This is the turning shoulder of a robot arm. It stands on one reducer and carries the upper arm on another.

Datum: upright axis at the lower reducer's mounting face; X forward, Y up, Z right.

- Below: reducer flange, 142 mm diameter, twelve M5 screws from below on a 131 circle. The four at the back also hold a stop dog under the reducer.
- Round the reducer, the fixed base: its top, 168 diameter, lies at Y -10.
- On the upright axis, a cable guide tube of 32 outside diameter; its flange, 42 diameter and 2 thick, lies on the reducer.
- Arm axis: parallel to Z at X 50, Y 148.
- On it, an output hub of 84 diameter with its face at Z -102 and eight M8 threads on a 55 circle; round it a seal of 125 outside diameter. The seal runs on the reducer's body, 110 diameter, which turns with the arm and reaches Z -99.
- Over the hub's screws, a cap of 96 diameter on the left face at Z -119, with six M3 screws on an 84 circle.
- The arm's barrel, 149 diameter and 160 wide about Z 0, is inserted from the right and swings from -100 to 145 degrees, counted from upright, forward positive.
- A separate right cheek joins at Z 70.
- A 19 mm cable bundle rises on the upright axis and leaves to the right.
- Left limit: Z -125.
- Peak torque 400 N m about the arm axis, 250 about the upright one.
- Oil, hose-down. 3,000 a year.

Because the arm enters from the right, the housing is a skirt with one cheek, open on that side. The right cheek comes later, on four M6 screws and two dowels.

A hollow shape with bosses, at 3,000 a year, suits gravity die casting in A356 with sand cores. Walls are about 5 mm, the cheek's outer one 12. At the back of the cheek, between Y 70 and 130, the core's edge has an 8 mm radius, which keeps 5 mm under the rounded outside; a sharp corner would leave only 2.4 mm there, too thin to fill reliably. Within 67 mm of the arm axis the cheek has no hollow but a ring groove round the hub, so the hub's seat is backed by metal.

The hub bears on an 8 mm web, with its screw heads in a 72 mm pocket outside. At the pocket's edge 400 N m shears that web with at most 400,000 / (2π × 36² × 8) = 6 MPa. Eight M8 at 20 kN hold 8 × 20 × 0.15 × 27.5 = 660 N m by friction.

A 10 mm floor gives the M5 screws their thread. The saddle clears the barrel by 1 mm and falls away in front and behind, so that the arm can lean. A 28 x 22 mm window lets the cables out. Seats and faces are milled, the rest painted.

The model, in build123d:

```python
"""Shoulder housing. Y counts from the robot's foot: the brief's datum lies at Y 182 here. J1 is the upright axis, J2 the arm's."""

from collections import namedtuple
from functools import cache
from math import acos, atan2, cos, degrees, hypot, radians, sin, tan
from build123d import *

J2_AHEAD = 50
J2_HIGH = 330
GAP = 1  # between links that turn on each other
WALL = 4
STOCK = 1
LEAD_IN = 0.5
PITCH = {3: 0.5, 4: 0.7, 5: 0.8, 6: 1, 8: 1.25, 12: 1, 16: 1.5}
CLEARANCE = {3: 3.4, 4: 4.5, 5: 5.5, 6: 6.6, 8: 9}
HEAD = {3: 5.5, 4: 7, 5: 8.5, 6: 10, 8: 13}
DOWEL_D, DOWEL_LENGTH, DOWEL_SLOT, PIN_FIT = 5, 10, (5.02, 1.5), 0.02  # the last comes off a hole that a pin is pressed into
HUB_WASHERS = {6: (6.4, 12, 1.6), 8: (8.4, 16, 1.6)}  # ISO 7089, 300 HV
MARK_WIDE, MARK_LONG = 2.1, 5  # the zero marks, a pair across each joint
BASE_HIGH = 172
BASE_R = 84
STOP_ANGLE = 15
STOP_DOG = (58.5, 70.5, 45)
STOP_DOG_HIGH = 8
FLARE = [(0, BASE_HIGH, 0), (BASE_R, BASE_HIGH, 0), (BASE_R, 183, 20), (220, 412, 0), (0, 412, 0)]
CHEEK = [(J2_AHEAD, J2_HIGH, 76), (-47, 160, 42), (46, 165, 42), (140, 222, -62)]
CHEEK_DRAFT = 2
CHEEK_IN = 81
CHEEK_LEFT = -119
CROWN, CROWN_ROUND = (13, 19), 14  # the bevel round the cheek: deep, wide
CORE_ROUND = 8  # on the hollow's edge under that bevel, where a sharp one would leave a wall of 2.4
SADDLE, SADDLE_ROUND = [(-140, 208, 0), (22, 250, 30), (149, 102, 0), (149, 440, 0), (-140, 440, 0)], 14
CHEEK_SPLIT = 70
CHEEK_LEDGE = 190
SHOULDER_FLOOR = 192
CHEEK_WINDOW = (0, 224, 28, 22)
CHEEK_CORE_END, CHEEK_CORE_SLANT = 42, 22  # the left cheek is solid round J2: its hollow ends this far below the axis, on a slant
CAP_SCREW_R = 42
CAP_POCKET = (72, 9)
BARREL_R = 74.5
Gear = namedtuple("Gear", "size ratio flange thick body front pilot back hub face circle screws screw hub_circle hub_screws hub_screw shaft bore out grams")
GEAR_1 = Gear(32, 50, 142, 22, 142, 22, 0, 0, 115, 42, 131, 12, 5, 98, 8, 6, 45, 35, 78, 2900)  # full-length hat: 99 N m rated, 281 peak, 580 in tilt
GEAR_2 = Gear(32, 100, 138, 14, 110, 43, 113, 10, 84, 46, 125, 12, 6, 55, 8, 8, 28, 16, 14, 2200)  # cup: 178, 433
SEAL_2 = (110, 125, 7)
GREASE_WAY = 3
J1_GEAR_AT = 182
J2_GEAR_AT = -56
J1_TUBE = (28, 32)
J1_TUBE_FLANGE = (42, 2)


def side(z):
    return Plane.XY.offset(z)


def level(y):
    return Plane((0, y, 0), x_dir=(1, 0, 0), z_dir=(0, 1, 0))


def on(plane, u=0, v=0, way=1):
    """A place on a plane, its Z along the plane's normal or (way -1) against it."""
    return plane.location * Pos(u, v) * Rot(0 if way > 0 else 180, 0, 0)


def polar(r, angle):
    return r * cos(radians(angle)), r * sin(radians(angle))


def ring_of(d, count, first=0, about=(0, 0)):
    return [tuple(a + b for a, b in zip(about, polar(d / 2, first + 360 * k / count))) for k in range(count)]


def corners_of(size, about=(0, 0)):
    return [(about[0] + i * size[0] / 2, about[1] + j * size[1] / 2) for i, j in ((1, 1), (-1, 1), (-1, -1), (1, -1))]


def belted(circles, inset=0):
    """The outline that runs anticlockwise round circles (x, y, r) on their tangents; a negative r is a hollow."""
    circles = [(x, y, r - inset) for x, y, r in circles]
    pairs = list(zip(circles, circles[1:] + circles[:1]))
    normals = [degrees(atan2(b[1] - a[1], b[0] - a[0]) - acos((a[2] - b[2]) / hypot(b[0] - a[0], b[1] - a[1]))) for a, b in pairs]
    at = lambda c, angle: Vector(c[0], c[1]) + Vector(polar(c[2], angle))
    with BuildSketch() as sketch:
        with BuildLine():
            for k, (a, b) in enumerate(pairs):
                turn = (normals[k] - normals[k - 1]) % 360 - (360 if a[2] < 0 else 0)
                ThreePointArc(at(a, normals[k - 1]), at(a, normals[k - 1] + turn / 2), at(a, normals[k]))
                Line(at(a, normals[k]), at(b, normals[k]))
        make_face()
    return upward(sketch.face())


def rounded(corners, inset=0):
    """An anticlockwise polygon with a radius at each corner (x, y, r)."""
    points, runs = [Vector(x, y) for x, y, _ in corners], []
    for k, (point, (_, _, r)) in enumerate(zip(points, corners)):
        come, go = (point - points[k - 1]).normalized(), (points[(k + 1) % len(points)] - point).normalized()
        half = atan2(come.cross(go).Z, come.dot(go)) / 2
        inward = Vector(0, 0, 1).cross(come + go).normalized()
        point, r = point + inward * (inset / cos(half)), r and (r if half > 0 else -r) - inset
        runs.append([point - come * r * tan(half), point + inward * r * (1 / cos(half) - 1), point + go * r * tan(half)] if r else [point])
    with BuildSketch() as sketch:
        with BuildLine():
            for k, run in enumerate(runs):
                Line(runs[k - 1][-1], run[0])
                if len(run) > 1:
                    ThreePointArc(*run)
        make_face()
    return upward(sketch.face())


def upward(face):
    return face if face.normal_at().Z > 0 else -face


def oblong(x, y, wide, high, r=0):
    return rounded([(u, v, r) for u, v in corners_of((wide, high), (x, y))])


def disc(x, y, d):
    with BuildSketch() as sketch:
        with Locations((x, y)):
            Circle(d / 2)
    return sketch.face()


def prism(face, plane, length, taper=0):
    with BuildPart() as part:
        extrude(plane * (face if length > 0 else -face), abs(length), taper=taper)
    return part.part


def revolved(face, plane=Plane.XZ):
    """A half section (r, height), turned about its upright."""
    with BuildPart() as part:
        revolve(plane * face, Axis(plane.origin, plane.y_dir))
    return part.part


def turned(profile):
    points = [p for k, p in enumerate(profile) if p != profile[k - 1]]
    with BuildPart() as part:
        with BuildSketch(Plane.XZ):
            with BuildLine():
                Polyline(*points, close=True)
            make_face()
        revolve(axis=Axis.Z)
    return part.part


def tube(bore, d, z0, z1):
    return turned([(bore / 2, z0), (d / 2, z0), (d / 2, z1), (bore / 2, z1)])


def shaped(*bodies, less=(), within=()):
    """Bodies joined, trimmed to others, and cut."""
    with BuildPart() as part:
        for body in bodies:
            add(body)
        for body in within:
            add(body, mode=Mode.INTERSECT)
        for body in less:
            add(body, mode=Mode.SUBTRACT)
    return part.part


def crowned(face, high, taper, edge, bevel=None):
    """A drafted extrusion up from z = 0 whose top edge is rounded, or bevelled (deep, wide) and then rounded."""
    with BuildPart() as part:
        extrude(face, high, taper=taper)
        top = part.faces().sort_by(Axis.Z)[-1]
        if bevel:
            chamfer(top.edges(), bevel[1], bevel[0], reference=top)
            fillet([e for e in part.edges() if abs((e @ 0).Z - (e @ 0.5).Z) < 1e-4 and 1 < (e @ 0).Z < high - 1], edge)
        else:
            fillet(top.edges(), edge)
    return part.part


Facing = namedtuple("Facing", "place region high")
Seat = namedtuple("Seat", "place steps")  # steps: (diameter, depth, whether it is a fit); a fit gets a lead-in
Drilling = namedtuple("Drilling", "place d depth kind blind")  # kind: drill, flat, ream or tap
Undercut = namedtuple("Undercut", "place d high way_in")  # a round face that is wider than the way in to it
Teeth = namedtuple("Teeth", "place gap r count high")
Keyway = namedtuple("Keyway", "place wide to high")  # through a hub
Rim = namedtuple("Rim", "place region high")  # a cover's sealing face, round the stops that stand on it


def facing(plane, region, way=1, high=5):
    return Facing(on(plane, way=way), region if way > 0 else upward(Rot(180, 0, 0) * region), high)


def pilot_of(hole):
    """Diameter and depth of the drill that makes or starts a hole."""
    if hole.kind == "tap":
        return round(hole.d - PITCH[hole.d] + 0.01, 1), hole.depth + (3 * PITCH[hole.d] if hole.blind else 0.5)
    if hole.kind == "ream":
        return round(hole.d - 0.2, 1) if hole.d < 13 else int(2 * hole.d) / 2, hole.depth + 1
    return hole.d, hole.depth + (0 if hole.blind else 0.5)


@cache
def hole_body(d, depth, kind, blind):
    pilot, deep = pilot_of(Drilling(None, d, depth, kind, blind))
    full = depth if blind else deep
    point = 0 if kind == "flat" else pilot / 2 / tan(radians(70))
    return turned([(0, 0.2), (0, -deep - point), (pilot / 2, -deep), (pilot / 2, -full), (d / 2, -full), (d / 2, 0.2)])


def seat_body(seat, stock=0, over=2):
    """What a stepped bore takes away; with stock, the core that casts it."""
    profile, top = [(0, over)], 0
    for d, depth, fit in seat.steps:
        lead, r = LEAD_IN * (fit is True and not stock), d / 2 - stock
        profile += [(r + lead, over if not top else stock - top)] + [(r + lead, -top), (r, -top - lead)] * bool(lead) + [(r, stock - depth)]
        top = depth
    return seat.place * turned(profile + [(0, stock - top)])


def machine(features):
    """Cuts faces, seats and holes in the part that is being built."""
    for f in features:
        if isinstance(f, (Facing, Rim)):
            add(f.place * prism(f.region, Plane.XY, f.high), mode=Mode.SUBTRACT)
        elif isinstance(f, Seat):
            add(seat_body(f), mode=Mode.SUBTRACT)
        elif isinstance(f, Undercut):
            add(f.place * tube(0, f.d, 0, f.high), mode=Mode.SUBTRACT)
        elif isinstance(f, Teeth):
            gap = prism(f.gap, Plane.XY, f.high)
            add([f.place * Rot(0, 0, 360 * k / f.count) * gap for k in range(f.count)], mode=Mode.SUBTRACT)
        elif isinstance(f, Keyway):
            add(f.place * prism(oblong(f.to / 2, 0, f.to, f.wide), Plane.XY, f.high), mode=Mode.SUBTRACT)
    for kind in ("flat", "drill", "ream", "tap"):
        if holes := [f.place * hole_body(*f[1:]) for f in features if isinstance(f, Drilling) and f.kind == kind]:
            add(holes, mode=Mode.SUBTRACT)


OVER = Rot(180, 0, 0)


class Screws:
    """A screwed joint: points on its face, whose Z is toward the heads; grip is the thickness that they clamp."""

    def __init__(self, plane, points, size, length, grip, way=1, washer=0):
        plane = plane if isinstance(plane, Plane) else Plane(plane)
        self.spots, self.points, self.size, self.length, self.grip = points, [p[:2] for p in points], size, length, grip
        self.places = [on(plane, p[0], p[1], way) * Rot(0, 0, way * p[2] if len(p) > 2 else 0) for p in points]
        self.seats = [p * Pos(0, 0, grip) for p in self.places]
        self.heads = [p * Pos(0, 0, washer) for p in self.seats]
        self.thread = round(length - grip - washer + 2 * PITCH[size], 1)

    def tapped(self, through=0):
        return [Drilling(p, self.size, through or self.thread, "tap", not through) for p in self.places]

    def tapped_from_behind(self, through):
        return [Drilling(p * Pos(0, 0, -through) * OVER, self.size, through, "tap", False) for p in self.places]

    def clear(self, from_face=False, more=0):
        return [Drilling(p * OVER if from_face else h, CLEARANCE[self.size], self.grip + more, "drill", False) for p, h in zip(self.places, self.seats)]

    def sunk(self, depth, play=1):
        return [Drilling(h * Pos(0, 0, depth), HEAD[self.size] + play, depth, "flat", True) for h in self.seats]

    def bosses(self, z0=None, z1=STOCK + 1, r=None, tie=0):
        """Metal round the screws, drawn out by tie toward the wall that they stand at."""
        r, z0 = r or self.size + 1.5, -self.thread - 3 * PITCH[self.size] - 3.5 if z0 is None else z0
        return [p * prism(belted([(0, 0, r), (tie, 0, r + 1)]) if tie else disc(0, 0, 2 * r), side(z0), z1 - z0) for p in self.places]


def dowel_holes(plane, points, way):
    """Two reamed holes where the dowels are pressed in (way 1); a hole and a slot in the piece that goes onto them."""
    deep, (first, second) = DOWEL_LENGTH / 2 + 0.5, map(Vector, points)
    holes = [Drilling(on(plane, *p, way), DOWEL_D - way * PIN_FIT, deep, "ream", True) for p in points]
    ends = [first + (second - first).normalized() * (k * DOWEL_SLOT[1] / 2) for k in (-1, 1)]
    return holes if way > 0 else [facing(plane.offset(deep), belted([(p.X, p.Y, DOWEL_SLOT[0] / 2) for p in ends]), way, deep + STOCK), holes[1]]


def zero_mark(plane, way, r, angle, about=(0, 0)):
    """A notch in the rim of a joint's face, which looks along (way 1) or against the plane's normal."""
    ends = [Vector(about) + Vector(polar(reach, angle)) for reach in (r, r + 3)]
    return facing(plane.offset(-way * MARK_LONG), belted([(p.X, p.Y, MARK_WIDE / 2) for p in ends]), way, MARK_LONG + STOCK)


def grease_port(place, deep, spot=3):
    return [Drilling(place * Pos(0, 0, spot), 10, spot, "flat", True), Drilling(place, 5, 6.5, "tap", True), Drilling(place, GREASE_WAY, deep, "drill", False)]


J2 = (J2_AHEAD, J2_HIGH)
J1_GEAR = on(level(J1_GEAR_AT), way=-1)
J2_GEAR = on(side(J2_GEAR_AT), way=-1)
CAP_AT = on(side(CHEEK_LEFT), *J2, -1)
J1_GREASE, J2_GREASE = on(side(3 - BASE_R), 17, J1_GEAR_AT - 3, -1), CAP_AT * Pos(0, 0, -CAP_POCKET[1])
J2_RELIEF = J2_GREASE * Pos(-12, 0)


def ring_screws(place, g, length, grip, behind=False, points=None):
    return Screws(place, points or ring_of(g.circle, g.screws), g.screw, length, grip, -1 if behind else 1)


def hub_screws(place, g, length, grip, first=22.5, points=None, washer=0):
    """The screws of a reducer's hub, and between two of them the dowel that clocks it."""
    face = place * Pos(0, 0, g.face)
    joint = Screws(face, points or ring_of(g.hub_circle, g.hub_screws, first), g.hub_screw, length, grip, washer=washer)
    joint.dowel_spot = Rot(0, 0, first - 22.5) * Pos(g.hub_circle / 2, 0)
    joint.dowel = face * joint.dowel_spot
    joint.dowel_hole = Drilling(joint.dowel * OVER, DOWEL_D - PIN_FIT, grip + 3, "ream", False)
    return joint


J1_STATIONS = {polar(GEAR_1.circle / 2, a): abs(a - STOP_ANGLE - 180) <= STOP_DOG[2] for a in range(0, 360, 360 // GEAR_1.screws)}  # true under the dog
J1_RING = ring_screws(J1_GEAR, GEAR_1, 30, GEAR_1.thick, points=[p for p, dog in J1_STATIONS.items() if not dog])
DOG_SCREWS = ring_screws(J1_GEAR, GEAR_1, 35, GEAR_1.thick + STOP_DOG_HIGH - GEAR_1.screw, points=[p for p, dog in J1_STATIONS.items() if dog])
J2_HUB = hub_screws(Pos(*J2) * J2_GEAR, GEAR_2, 20, 8, washer=HUB_WASHERS[8][2])
CAP_SCREWS = Screws(CAP_AT, [(*polar(CAP_SCREW_R, a), a) for a in range(30, 360, 60)], 3, 8, 3)
CHEEK_SCREWS = Screws(side(CHEEK_SPLIT), [(-40, 203), (40, 203)], 6, 16, 6)
CHEEK_INNER_SCREWS, CHEEK_MIDDLE_SCREW = Screws(side(CHEEK_SPLIT), [(23, 236)], 6, 25, 14), Screws(side(CHEEK_SPLIT), [(0, 201, 270)], 6, 25, 16)
CHEEK_DOWELS = [(-20, 200), (20, 200)]
Casting = namedtuple("Casting", "outside cores features")
EVERYWHERE = oblong(0, 0, 1400, 1400)


def beyond(plane, way=1):
    return prism(EVERYWHERE, plane, way * 700)


def shoulder_body(inset=0):
    """The skirt on J1 and both cheeks, before the saddle is cut between them."""
    with BuildPart() as part:
        if inset:
            add(crowned(belted(CHEEK, inset), -CHEEK_LEFT - CROWN[0] + 1, CHEEK_DRAFT, CORE_ROUND))
        else:
            add(crowned(belted(CHEEK), STOCK - CHEEK_LEFT, CHEEK_DRAFT, CROWN_ROUND, CROWN))
        mirror(about=Plane.XY)
        add(Pos(0, 2 * inset) * revolved(rounded(FLARE), Plane.XY), mode=Mode.INTERSECT)
    return part.part


def saddle(grown=0):
    """The room in which the upper arm swings."""
    with BuildPart() as part:
        extrude(rounded(SADDLE, -grown), CHEEK_IN + grown, both=True)
        fillet([e for e in part.edges() if abs(e.center().Z) > CHEEK_IN - 1 and e.bounding_box().max.Y < J2_HIGH], SADDLE_ROUND + grown)
        with Locations(J2):
            Cylinder(BARREL_R + GAP + grown, 2 * (CHEEK_IN + grown))
    return part.part


@cache
def shoulder_casting():
    """Skirt on the J1 reducer, and the left cheek, which holds the hub of the J2 reducer."""
    underside = BASE_HIGH + GAP
    j1_seat = Seat(on(level(underside), way=-1),
                   [(GEAR_1.flange, J1_GEAR_AT - underside, True), (J1_TUBE_FLANGE[0], J1_GEAR_AT - underside + J1_TUBE_FLANGE[1], False)])
    out = -CHEEK_IN - J2_GEAR_AT
    j2_seat = Seat(on(side(-CHEEK_IN), *J2),
                   [(SEAL_2[1], SEAL_2[2] + 1, True), (GEAR_2.body + 4, out + GEAR_2.front + 1, False), (GEAR_2.hub, out + GEAR_2.face, True)])
    notch = prism(oblong(0, CHEEK_LEDGE + STOCK + 150, 400, 300), side(CHEEK_SPLIT + STOCK), 100)
    with BuildPart() as outside:
        add(shoulder_body())
        add(beyond(side(BASE_R + 6)), mode=Mode.SUBTRACT)
        add(prism(disc(0, 0, CAP_POCKET[0] - 2 * STOCK), Plane(CAP_AT).offset(2), -CAP_POCKET[1] - 1, 5), mode=Mode.SUBTRACT)
    with BuildPart() as room:
        add(shoulder_body(WALL + 1))
        for body in (saddle(WALL + 1), beyond(level(SHOULDER_FLOOR), -1), beyond(side(CHEEK_SPLIT - 9)), Pos(*J2) * tube(0, SEAL_2[1] + 9, CHEEK_LEFT, 0)):
            add(body, mode=Mode.SUBTRACT)
        add(Pos(*J2) * Rot(0, 0, -CHEEK_CORE_SLANT) * beyond(level(-CHEEK_CORE_END)), mode=Mode.SUBTRACT)
        add(CHEEK_SCREWS.bosses() + CHEEK_INNER_SCREWS.bosses() + CHEEK_MIDDLE_SCREW.bosses(r=6, tie=8), mode=Mode.SUBTRACT)
        add(on(level(0)) * turned([(0, 150), (J1_TUBE[1] / 2, 150), (J1_TUBE[1] / 2, J1_GEAR_AT + 6), (50, J1_GEAR_AT + 6), (56, SHOULDER_FLOOR + 1),
                                   (0, SHOULDER_FLOOR + 1)]))
        add(prism(oblong(*CHEEK_WINDOW, 8), side(CHEEK_SPLIT - 15), 25))
        add(seat_body(j1_seat, STOCK, 25))
        add(on(level(underside - STOCK)) * tube(0, 2 * BASE_R + 20, -24, 0))
    groove = revolved(oblong(GEAR_2.hub / 2 + 8, CHEEK_LEFT + 19, 10, 24, 4))
    fork = shaped(saddle(), notch, seat_body(j2_seat, STOCK), Pos(*J2) * groove)
    under_wall = lambda spot: max(spot.X, spot.Z) > GEAR_1.circle / 2 - 1
    return Casting(outside.part, [room.part, fork], [
        facing(level(underside), EVERYWHERE, -1), facing(side(CHEEK_SPLIT), oblong(0, CHEEK_LEDGE + 100, 400, 200), high=22),
        facing(side(CHEEK_LEFT), EVERYWHERE, -1),
        j1_seat, j2_seat, Seat(CAP_AT, [(*CAP_POCKET, False)]), *J2_HUB.clear(), *CAP_SCREWS.tapped(),
        *(blind if under_wall(blind.place.position) else through for blind, through in zip(J1_RING.tapped(), J1_RING.tapped(SHOULDER_FLOOR - J1_GEAR_AT))),
        *DOG_SCREWS.tapped(SHOULDER_FLOOR - J1_GEAR_AT),
        Drilling(J2_HUB.dowel * Pos(0, 0, J2_HUB.grip), DOWEL_D - PIN_FIT, J2_HUB.grip, "ream", False),
        *grease_port(J1_GREASE, 13, 6), *(Drilling(p, 5, J2_HUB.grip, "tap", False) for p in (J2_GREASE, J2_RELIEF)),
        zero_mark(level(underside), -1, BASE_R, 135), zero_mark(side(-CHEEK_IN), 1, BARREL_R - 1.5, 150, J2),
        *CHEEK_SCREWS.tapped(), *CHEEK_INNER_SCREWS.tapped(), *CHEEK_MIDDLE_SCREW.tapped(), *dowel_holes(side(CHEEK_SPLIT), CHEEK_DOWELS, 1)])


casting = shoulder_casting()

with BuildPart() as part:
    add(casting.outside)
    for core in casting.cores:
        add(core, mode=Mode.SUBTRACT)
    machine(casting.features)

result = part.part
```
